The grip of a hand-held laser is also its battery tube. It holds two AA cells in line, each up to 14.5 mm across, and conducts their return current of 0.14 A from end to end.

Positions run forward from its rear end. There a nickel-plated ring, 16.2 outside and 12 inside, bears on the end face as a contact; ahead of its flange the ring's rim is 14.4 across and enters the tube. A tail cap, 18.6 across with an M17 × 0.5 female thread, covers the tube up to 6.0. In front, a brass collar's rear face is at 95.5; it has an M17.5 × 1 female thread, free to a depth of 11. The last 6 before the collar run through an 18.9 opening.

The front joint is tightened to 1.5 N m. Hands may be wet or gloved, and the whole tool should stay under 130 g. Build rate: 50,000 a year.

Low mass, conduction and grip all point to an aluminium extrusion. In 6063-T6, 72 fine ribs, 0.25 high, come out of the die with no further work. The tube is sawn, threaded at both ends and anodised; the front neck, its shoulder and the rear face are masked, because the oxide would block the current.

The bore is 14.9 mm, 0.4 over the largest cell. The outside is 18.6, level with the cap and free in the 18.9 opening.

Total length is 106.5: an 11 mm neck enters the collar, and its shoulder draws up on the collar's face. Both threads end in a relief 16.3 across, where the wall is 0.7. Tightening at 1.5 N m pulls with about 430 N, or 13 MPa on that section.

The rear shoulder is at 6.2, so the cap stops 0.2 short and the contact ring takes the pressure.

CAD program (CadQuery, mm):

```python
"""Barrel."""

from math import cos, radians, sin, tan
import cadquery as cq

HEAD_AT = 95.5
DISC_AT = 19
BARREL_D, BORE, RIBS, RIB_DEPTH = 18.6, 14.9, 72, 0.25  # the bore takes two IEC LR6 (AA) cells, 14.5 across at most
HEAD_THREAD, HEAD_PITCH, HEAD_DEPTH, HEAD_ROOT = 17.5, 1, 0.55, 0.25
NECK_L, NECK_RELIEF, NECK_ROOT = 11, 2, 16.3
COLLAR_L = 13
TAIL_L = 12
TAIL_THREAD = 17
TAIL_RELIEF = 1.1
TAIL_ROOT = 16.3
TAIL_GAP = 0.2  # the cap stops on the contact ring's flange, short of the barrel's shoulder and end
CUP_AT = 4.4
CUP_FLANGE_T = 1.6
COLLAR_AT = DISC_AT - COLLAR_L
BARREL_AT = CUP_AT + CUP_FLANGE_T
BARREL_L = HEAD_AT + COLLAR_AT + NECK_L - BARREL_AT
TAIL_NECK = TAIL_L + TAIL_GAP - BARREL_AT


def helix(root_r, root_w, top_r, turns):
    """The turns of the head's 60 degree thread, along Z from 0: root_w wide at root_r, and wider toward top_r."""
    top_w = root_w + 2 * abs(top_r - root_r) * tan(radians(30))
    path = cq.Workplane(obj=cq.Wire.makeHelix(HEAD_PITCH, HEAD_PITCH, root_r))
    turn = (
        cq.Workplane("XZ")
        .polyline([(root_r, -root_w / 2), (top_r, -top_w / 2), (top_r, top_w / 2), (root_r, root_w / 2)])
        .close()
        .sweep(path, isFrenet=True)
        .val()
    )
    return cq.Workplane().newObject([turn.translate(cq.Vector(0, 0, k * HEAD_PITCH)) for k in range(turns)])


def turned(points):
    """A round piece about Z, from (diameter, z) corners."""
    return cq.Workplane("XZ").polyline([(d / 2, z) for d, z in points]).close().revolve(360, (0, 0, 0), (0, 1, 0))


def rib_outline():
    """The barrel's extruded outline."""
    corners = [(-0.45, BARREL_D / 2 - RIB_DEPTH), (-0.2, BARREL_D / 2), (0.2, BARREL_D / 2), (0.45, BARREL_D / 2 - RIB_DEPTH)]
    return [(r * cos(a), r * sin(a)) for k in range(RIBS) for share, r in corners for a in [radians(360 * (k + share) / RIBS)]]


def make_barrel():
    """From its tail end. Threads: M17 x 0.5 behind, and M17.5 x 1 in front."""
    neck, relief = BARREL_L - NECK_L, TAIL_NECK - TAIL_RELIEF
    body = (
        cq.Workplane("XY", origin=(0, 0, TAIL_NECK))
        .polyline(rib_outline())
        .close()
        .moveTo(0, 0)
        .circle(BORE / 2)
        .extrude(neck - TAIL_NECK)
    )
    tail = turned([(BORE, 0), (TAIL_ROOT, 0), (TAIL_THREAD, 0.35), (TAIL_THREAD, relief), (TAIL_ROOT, relief), (TAIL_ROOT, TAIL_NECK), (BORE, TAIL_NECK)])
    nose = turned([(BORE, neck), (NECK_ROOT, neck), (NECK_ROOT, neck + NECK_RELIEF), (HEAD_THREAD, neck + NECK_RELIEF),
                   (HEAD_THREAD, BARREL_L - 0.6), (NECK_ROOT, BARREL_L), (BORE, BARREL_L)])
    thread = helix(HEAD_THREAD / 2 - HEAD_DEPTH, HEAD_ROOT, HEAD_THREAD / 2 + 0.05, NECK_L).translate((0, 0, neck + 1))
    return body.union(tail).union(nose.cut(thread))


result = make_barrel()
```
